We need 1,500 brackets a year to hold a drone's 110 g camera out ahead of its foam pod. Positions are y aft from the nose, z up from the ground and x from the centre plane. The pod offers a slot 60 mm wide between z 83 and 90, with foam from y 94 to 120. The camera rests on four silicone balls, pulled into 4 mm holes in a sheet 1.5 mm thick with its top at z 90; they stand at x ±17.5, y 42 and x ±25, y 68. The camera comes in from the front. Its base, 26 mm square round the pan axis at y 48, ends 1 mm above that sheet and can sink on the balls; below it an arm 10 mm wide swings 30° each way, up to 30 mm behind the axis, at the bracket's own height. At 3 g the camera and its mounting plate pull with about 3.4 N.

The camera has to slide in between its own supports, so the bracket is a fork that is open to the front. The gap is 27 mm wide, so that the 26 mm base can dip between the prongs, and opens to 42 mm behind it for the swinging arm.

Glass-filled nylon is stiff, and moulding gives it depth without weight: a 1.5 mm top with a rim 7 mm deep round the outside. A cross rib stiffens it where it enters the foam. A flat plate of the same weight would be far less stiff.

Each prong is an L about 9 mm wide at its root. At 3 g it carries 1.7 N × 29 mm = 49 N·mm there, only about 3 MPa, so stiffness sets the section and not strength.

The rear part fills the slot's full width and is glued between the pod's halves. A window there saves weight. The fork's sides lean 4°, because the mould's halves shut on each other in the gap.

CAD program (CadQuery, mm):

```python
"""Gimbal bracket."""

import math

import cadquery as cq

SHUT_DRAFT = 4
WALL = 1.5
COVE = WALL / 2
DAMPER_H = 7
DAMPER_NECK = 4
GIMBAL_PLATE_Z = 97
GIMBAL_BALLS = [(side * x, y) for x, y in ((17.5, 42), (25, 68)) for side in (-1, 1)]  # evenly round the gimbal's centre of mass
BRACKET, BRACKET_FORK, BRACKET_H = [(22, 37), (30, 64), (30, 120)], [(13.5, 30), (13.5, 49), (21, 64), (21, 84)], 7  # left halves of its outline and its gap
BRACKET_Z = GIMBAL_PLATE_Z - DAMPER_H


def both_sides(points):
    """An outline from its left half."""
    return [*points, *((-x, y) for x, y in points[::-1] if x)]


def polygon(points):
    return cq.Wire.makePolygon([cq.Vector(x, y, 0) for x, y in points], close=True)


def rounded(wire, r):
    """An outline with corners rounded to r."""
    return wire.fillet2D(r, wire.Vertices())


def drafted(wire, z, height, draft):
    """A solid from an outline at z downward, its sides spreading by the draft angle."""
    spread = height * math.tan(math.radians(draft))
    top = wire.moved(cq.Location((0, 0, z)))
    bottom = wire.offset2D(spread, "intersection")[0].moved(cq.Location((0, 0, z - height)))
    return cq.Workplane(obj=cq.Solid.makeLoft([top, bottom], True))


def make_gimbal_bracket():
    """A ribbed fork, glued between the pod's halves; the gimbal's plate floats on it on four balls."""
    outline = polygon(both_sides(BRACKET))
    roof = BRACKET_Z - WALL
    half_width = BRACKET[-1][0]

    bracket = drafted(rounded(outline, 3), BRACKET_Z, BRACKET_H, 0.55)
    bracket = bracket.faces(">Z").edges().fillet(COVE + WALL)

    cavity = rounded(outline.offset2D(-WALL, "intersection")[0], 1.5)
    bracket = bracket.cut(drafted(cavity, roof, BRACKET_H, 0.55))

    u = half_width - 0.5
    rib = polygon([(-u, 92), (u, 92), (u, 93.2), (-u, 93.2)])
    bracket = bracket.union(drafted(rib, roof, BRACKET_H - WALL, -0.55))

    # the edges round the cavity's roof, and those where the rib meets the walls
    roof_edges = cq.selectors.BoxSelector((-half_width, 30, roof - 0.1), (half_width, 121, roof + 0.1))
    rib_ends = cq.selectors.BoxSelector((-29, 91.8, roof - 4), (29, 93.4, roof - 1))
    bracket = bracket.edges(roof_edges + rib_ends).fillet(COVE)

    fork = rounded(polygon(both_sides(BRACKET_FORK)), 2)
    bracket = bracket.cut(drafted(fork, BRACKET_Z, BRACKET_H, SHUT_DRAFT))

    top = cq.Workplane("XY", origin=(0, 0, BRACKET_Z))
    window = top.center(0, 105.5).rect(36, 15).extrude(-WALL).edges("|Z").fillet(3)
    necks = (
        cq.Workplane("XY", origin=(0, 0, BRACKET_Z))
        .pushPoints(GIMBAL_BALLS)
        .circle(DAMPER_NECK / 2)
        .extrude(-WALL)
    )
    return bracket.cut(window).cut(necks)


result = make_gimbal_bracket()
```
